- Links a crank's bearing to the diaphragm of an oil-free vacuum pump. 6,000 a year.
- Datum: the bearing's centre. The bearing, a 6005-2RS C4, is 47 in outer diameter and 12 wide, and must stay tight in the rod up to about 80 °C.
- Above, an M8 stud enters the rod by 11 to 13.9 mm, depending on shims. The shims are 14 across and bear on the rod's top.
- The crank's throw is 3.5 mm. The diaphragm guides the rod's top, so the rod leans by up to 2.2°.
- The motor's boss and a counterweight leave 22 mm of width, centred on the bearing.
- At mid-stroke the rod must slide endways under a deck that lies 62 above the shaft. In use its top rises up to 1.5 mm into a 30 mm opening in that deck.
- Pull: about 700 N at 1,400 rpm. Vacuum gives 0.1013 x 4,130 = 418 N of it; the rest is an estimate for the diaphragm's stretch, still to be tested.

At 6,000 a year a die pays, and a light rod shakes the pump less, so this is A380, die-cast, with its bore, thread and top machined. It parts on its middle plane, and its outer faces have draft, all but the top: that is cast 0.5 mm long with draft, then faced square to the thread for the shims.

- **Length:** 60 mm from the bearing's centre to the top passes the deck with 2 mm to spare.
- **Eye:** 56 mm across and 20 wide, it leaves 1 mm free on each side. About 4.4 mm of metal surrounds the bearing.
- **Bearing seat:** 46.97 mm, so 0.03 tight. From 20 to 80 °C aluminium outgrows steel by about 47 x 0.00001 x 60 = 0.028 mm, which leaves only 0.002. The tolerances take more than that: a P7 seat may measure 46.983 and the ring 46.989, which is 0.022 loose at 80 °C. So the press fit alone would miss the brief, and the ring is also bonded in, with a high-strength retaining compound rated to 150 °C, brushed on both faces before pressing. At 80 °C the bond has to pull ring and eye together over those 0.022 mm. The two give about 0.004 mm for each MPa, so that takes 0.022 / 0.004 = 5.5 MPa, and the rod's pull adds 700 / (47 x 12) = 1.2, in all 6.7. Such a compound holds about 25 MPa on steel at room temperature; half of that, for aluminium and heat, is still 12. A 42 mm lip and a circlip fix the ring endways.
- **Shank:** a 4 mm web with a rib on each face runs into a 15 mm round stem. Round the thread the stem has 126 mm², so 700 N gives 5.6 MPa.
- **Thread:** M8, 17 mm deep, so the stud never bottoms. A countersunk mouth guides it in.

The model, in CadQuery:

```python
"""Connecting rod. The origin is the bearing's centre; +Y points up to the stud, and Z lies along the shaft."""

from math import radians, tan
import cadquery as cq

rod_len = 60
bearing_d = 47
bearing_w = 12
eye_d = 56
eye_w = 20
stem_d = 15
eye_groove = (49.5, 1.85)
eye_bore, lip_d, stud_tap, stud_drill, stud_mouth = bearing_d - 0.03, 42, 17, 21, 9.5  # P7 seat, bonded to stay tight at 80 C; this fit and the inner ring's on the crank take 0.02 of the bearing's C4 play
stud_d = 8
core_d = 6.8


def turned(*points):
    """A solid of revolution about the stem's axis, from (r, y) corners; y = 0 is the stem's end."""
    return (
        cq.Workplane("XY", origin=(0, rod_len, 0))
        .polyline(points)
        .close()
        .revolve(360, (0, 0), (0, 1))
    )


# The rod's outside; it is parted at z = 0.
eye = cq.Workplane("XY").circle(eye_d / 2).extrude(eye_w / 2, taper=1.5)
web = (
    cq.Workplane("XY")
    .polyline([(-20, 17), (20, 17), (stem_d / 2 - 2, rod_len - 4), (2 - stem_d / 2, rod_len - 4)])
    .close()
    .extrude(2, taper=2)
)
rib = (
    cq.Workplane("XY")
    .center(0, eye_d / 2 + 5)
    .rect(4.5, 20)
    .extrude(stem_d / 2 - 1, taper=3)
)
stem = turned((0, 0), (stem_d / 2, 0), (stem_d / 2, -21), (3, -25), (0, -25))
rod_blank = eye.union(web).union(rib).mirror("XY", union=True).union(stem)

# The bearing's seat, with a lip on its -Z side and a ring groove on its +Z side
groove = (
    cq.Workplane("XY", origin=(0, 0, bearing_w / 2))
    .circle(eye_groove[0] / 2)
    .extrude(eye_groove[1])
)
rod = (
    rod_blank.faces(">Z")
    .workplane(origin=(0, 0, 0))
    .cboreHole(lip_d, eye_bore, (eye_w + bearing_w) / 2)
    .cut(groove)
)

# A blind hole with the drill's point and a 45 degree mouth; threads are plain.
stud_hole = turned(
    (0, 0),
    (stud_mouth / 2, 0),
    (stud_d / 2, -(stud_mouth - stud_d) / 2),
    (stud_d / 2, -stud_tap),
    (core_d / 2, -stud_tap),
    (core_d / 2, -stud_drill),
    (0, -stud_drill - core_d / 2 / tan(radians(140 / 2))),
)

result = rod.cut(stud_hole)
```
